- First gear of a servo's train, on the motor's shaft.
- Shaft: 2 mm, knurled to 2.015 over its last 3 mm. Datum: the start of the knurl.
- Drives a brass wheel at 3:1, centre distance 8.4 mm. The wheel has module 0.3, 20° and a profile shift of −0.3; its face lies 0.3 to 1.8 mm above the datum.
- 17,000 rpm unloaded; 0.063 N·m when the servo stalls, for up to two seconds.
- Greased, in a sealed case, up to 70 °C outside.
- 30,000 a year.

A centre distance of 8.4 at module 0.3 means 56 teeth in all, so 3:1 gives 14 here and 42 on the wheel. The wheel's shift of −0.3 asks for +0.3 on the pinion, which also thickens its small teeth at the root. The outside diameter is 4.95.

At stall the tooth force is 0.063 / 0.0021 = 30 N. That is light enough for free-cutting brass, which turns and hobs quickly from bar and needs no hardening.

The mesh uses only 1.5 mm of width. I make the pinion 3 mm long all the same, to grip the whole knurl. The root circle is 3.6 across, which leaves 0.8 mm of metal round the reamed bore. A 0.3 mm chamfer in the bore leads it onto the shaft.

The part in CadQuery (millimetres):

```python
"""Motor pinion."""

import math
import cadquery as cq

MODULE = 0.3
PINION = 14
SHIFT = 0.3
PINION_D = 4.95
BACKLASH = 0.03
SHAFT_CHAMFER = 0.3
MOTOR_PINION_H = 3


def polar(origin, distance, angle):
    return origin[0] + distance * math.cos(math.radians(angle)), origin[1] + distance * math.sin(math.radians(angle))


MOTOR_SHAFT_D = 2


def sleeve(inner_d, outer_d, length, inner_chamfer, outer_chamfer):
    """The half section of a ring with chamfers at both ends."""
    a, b, i, o = inner_d / 2, outer_d / 2, inner_chamfer, outer_chamfer
    points = [(a, i), (a + i, 0), (b - o, 0), (b, o), (b, length - o), (b - o, length), (a + i, length), (a, length - i)]
    return list(dict.fromkeys(points))


def tooth_gap(module, teeth, shift, tip_d, pressure=20, backlash=BACKLASH, depth=1.25):
    """One gap between involute teeth, with a round root, about +x."""
    alpha, pitch_r = math.radians(pressure), module * teeth / 2
    base_r, root_r, tip_r = pitch_r * math.cos(alpha), pitch_r - module * (depth - shift), tip_d / 2 + 0.02
    foot_r = root_r + 0.3 * module
    flank_r = max(base_r, foot_r)
    thickness = module * (math.pi / 2 + 2 * shift * math.tan(alpha)) - backlash

    def flank(r):
        roll = math.acos(min(base_r / r, 1))
        half_tooth = thickness / (2 * pitch_r) + math.tan(alpha) - alpha - math.tan(roll) + roll
        return polar((0, 0), r, 180 / teeth - math.degrees(half_tooth))

    foot, tip = flank(foot_r), flank(tip_r)
    start, middle = flank(flank_r), flank(0.6 * flank_r + 0.4 * tip_r)
    gap = cq.Workplane("XY").moveTo(*foot)
    if flank_r > foot_r:
        gap = gap.lineTo(*start)
    gap = (
        gap.threePointArc(middle, tip)
        .lineTo(tip_r + module, 0)
        .lineTo(tip[0], -tip[1])
        .threePointArc((middle[0], -middle[1]), (start[0], -start[1]))
    )
    if flank_r > foot_r:
        gap = gap.lineTo(foot[0], -foot[1])
    return gap.threePointArc((root_r, 0), foot).close()


def tooth_gaps(height, module, teeth, *form):
    """All gaps of a gear; a tooth points along +x."""
    gap = tooth_gap(module, teeth, *form).extrude(height).val()
    return (
        cq.Workplane("XY")
        .polarArray(0, 180 / teeth, 360, teeth)
        .eachpoint(lambda loc: gap.moved(loc))
    )


def motor_pinion_section():
    return sleeve(MOTOR_SHAFT_D, PINION_D, MOTOR_PINION_H, SHAFT_CHAMFER, 0.15)


pinion = (
    cq.Workplane("XZ")
    .polyline(motor_pinion_section())
    .close()
    .revolve(360, (0, 0, 0), (0, 1, 0))
    .cut(tooth_gaps(MOTOR_PINION_H, MODULE, PINION, SHIFT, PINION_D))
)

result = pinion
```
